Design the moving rod of an electric cylinder of 720 mm stroke, which pushes with 300 kN, pulls with 127 kN and carries a 100 kg tool up to 970 mm ahead of the middle of its guide bush. From the front flange's face, the 140 mm bush and its seals reach from 6 mm ahead to 85 mm behind, and at home the piston's shoulder is 825 mm behind. The piston has a male M110 x 2 thread 36 mm long, and the end piece at the front has the same thread 40 mm long. At home the front end should stand 25 to 60 mm out of the flange. A bush of 99.7 mm on the tip of the turning screw runs inside the rod. At home the screw ends 10 mm behind the flange's face, and the rod can run back 11 mm further, 5 mm to spare and 6 mm into the buffer. The workshop is dusty, and 120 rods are needed a year.

The screw has to run into the rod, so it is a thick-walled C45 tube, turned and bored right through to 100 mm. The outside is 139.88 mm, which leaves 0.12 mm of play in the bush. It is induction hardened, ground and hard chromed against dust and the seals. The bore is honed first, for the tip bush, and the outside is ground with the tube held on that bore, so that both surfaces share one axis.

The length is 866 mm, which leaves 41 mm standing out at home. That is the least that will do: the end piece's thread then stops 11 mm ahead of the screw's end, just as far as the rod can run back.

Each end has an M110 x 2 thread and a relief of 111 mm behind it. That relief is the weakest section: about 5,690 mm², so 300 kN gives 53 MPa. The tool bends the rod at the bush with 981 N x 0.97 m = 950 N m. At full stroke the rear relief stands in the bush, 65 to 71 mm behind the flange's face, and its section modulus of about 162,000 mm³ makes that about 6 MPa. Both threads are cut from their own end and stop short of the honed bore.

CAD program (OpenSCAD, mm):

```openscad
// Rod. z = 0 is its front end, 41 mm ahead of the flange's face at home, and +z runs back to the piston.
//
// The names in _X are places along the cylinder at home, from the rear face of its bearing block, with the front negative.

$fn = 192;
eps = 0.01;

STROKE = 720;
SPARE = 5;
EDGE = 1;  // chamfer of the tube's ends, outside and at the threads' mouths
RELIEF_W = 6;
BARREL_L = STROKE + 330;
FLANGE_T = 60;
FRONT_SPIGOT = 25;
BUFFER_T = 15;
BLOCK_L = 148;
BLOCK_X = -BLOCK_L;
BARREL_X = BLOCK_X - BARREL_L;
FLANGE_X = BARREL_X - FLANGE_T;
FRONT_BUFFER_X = BARREL_X + FRONT_SPIGOT;
PISTON_SPIGOT = 36;
PISTON_X = FRONT_BUFFER_X + BUFFER_T + STROKE + SPARE;
ROD_D = 140;
ROD_PLAY = 0.12;
ROD_OUT = 41;
ROD_BORE = 100;
ROD_THREAD = 110;
END_SPIGOT = 40;
ROD_X = FLANGE_X - ROD_OUT;
ROD_L = PISTON_X - ROD_X;

// A solid bar along +z with both ends chamfered.
module chamfered_bar(d, l) {
    rotate_extrude()
        polygon([
            [0, 0],
            [d / 2 - EDGE, 0],
            [d / 2, EDGE],
            [d / 2, l - EDGE],
            [d / 2 - EDGE, l],
            [0, l]
        ]);
}

// The rod's thread and relief from one end inward.
module threaded_socket(depth) {
    rotate_extrude()
        polygon([
            [0, -eps],
            [ROD_THREAD / 2 + EDGE + eps, -eps],
            [ROD_THREAD / 2, EDGE],
            [ROD_THREAD / 2, depth - 2],
            [(ROD_THREAD + 1) / 2, depth - 2],
            [(ROD_THREAD + 1) / 2, depth + RELIEF_W - 2],
            [0, depth + RELIEF_W - 2]
        ]);
}

module rod() {
    difference() {
        chamfered_bar(ROD_D - ROD_PLAY, ROD_L);
        translate([0, 0, -eps])
            cylinder(d = ROD_BORE, h = ROD_L + 2 * eps);
        threaded_socket(END_SPIGOT);
        translate([0, 0, ROD_L])
            mirror([0, 0, 1])
                threaded_socket(PISTON_SPIGOT);
    }
}

rod();
```
